The main cross member of a six-rotor drone's frame joins the two side arms and gathers the load of the other four. Measured along its axis from the aircraft's centre, it receives a socket at each end with a 47.7 mm tail from 293.6 to 336 mm, locked by 3 mm dowels from above and below at 296.6 mm, and four 50 mm rails meet it at right angles, fore and aft at ±126 mm; a circuit board screws down with M4 at ±40 mm, and a side arm's wiring must enter from above at ±182 mm. Each rotor can pull up with 75 N, two of them at ±800 mm and two more on each side acting through the rails at ±400 mm; 150 are made a year.

The socket tails need a 48 mm bore, so I take 50 x 1 mm tube in 6061-T6, which welds to the rails. It is sawn square to 671.8 mm, leaving a 0.1 mm glue line under each socket's shoulder.

The critical place is the inner edge of the rail welds, 101 mm from the centre. There the moment is 75 x 0.699 + 150 x 0.299 = 97 N m. The tube's section modulus is 1,850 mm³, which gives 53 MPa. Beside a weld this alloy keeps roughly 100 MPa, so a 1 mm wall is enough.

All other features are drilled. Two 6 mm holes take M4 rivet nuts for the board. Two 16 mm holes with grommets let the wiring in outboard of the rails, where only the side arm's moment acts. The 3.05 mm dowel holes clock the sockets and hold them if the glue fails.

The part in CadQuery (millimetres):

```python
"""Spar."""

import cadquery as cq

BOND = 0.1  # thickness of a glue line
PIN_HOLE = 3.05
STUB_END = 354
SPIGOT_L = 60
SOCKET_NOSE = 14
SOCKET_LAND = 18
SOCKET_WALL = 6
JOINT_GAP = 8.4
FRAME_D = 50
FRAME_WALL = 1
NUT_HOLE = 6
LOOM_HOLE = 16
SPAR_LOOM_X = 182
BOARD_SPAR_X = 40
FRAME_END = STUB_END - SOCKET_LAND - BOND
SPIGOT_TIP = SOCKET_NOSE - SPIGOT_L
SOCKET_FLOOR = SPIGOT_TIP - JOINT_GAP
SOCKET_TAIL = SOCKET_FLOOR - SOCKET_WALL
SOCKET_PIN_Z = SOCKET_TAIL + SOCKET_WALL / 2


def hole_pair(x, d, both=False):
    """Cutters at x and -x, from the tube's axis up through the top wall, or through both walls."""
    return cq.Workplane("XY").pushPoints([(x, 0), (-x, 0)]).circle(d / 2).extrude(FRAME_D, both=both)


SPAR_NUTS = hole_pair(BOARD_SPAR_X, NUT_HOLE)
SPAR_LOOMS = hole_pair(SPAR_LOOM_X, LOOM_HOLE)
SPAR_PINS = hole_pair(STUB_END + SOCKET_PIN_Z, PIN_HOLE, both=True)
length = 2 * FRAME_END

tube = (
    cq.Workplane("YZ")
    .workplane(offset=-FRAME_END)
    .circle(FRAME_D / 2)
    .circle(FRAME_D / 2 - FRAME_WALL)
    .extrude(length)
    .cut(SPAR_NUTS)
    .cut(SPAR_LOOMS)
    .cut(SPAR_PINS)
)

result = tube
```
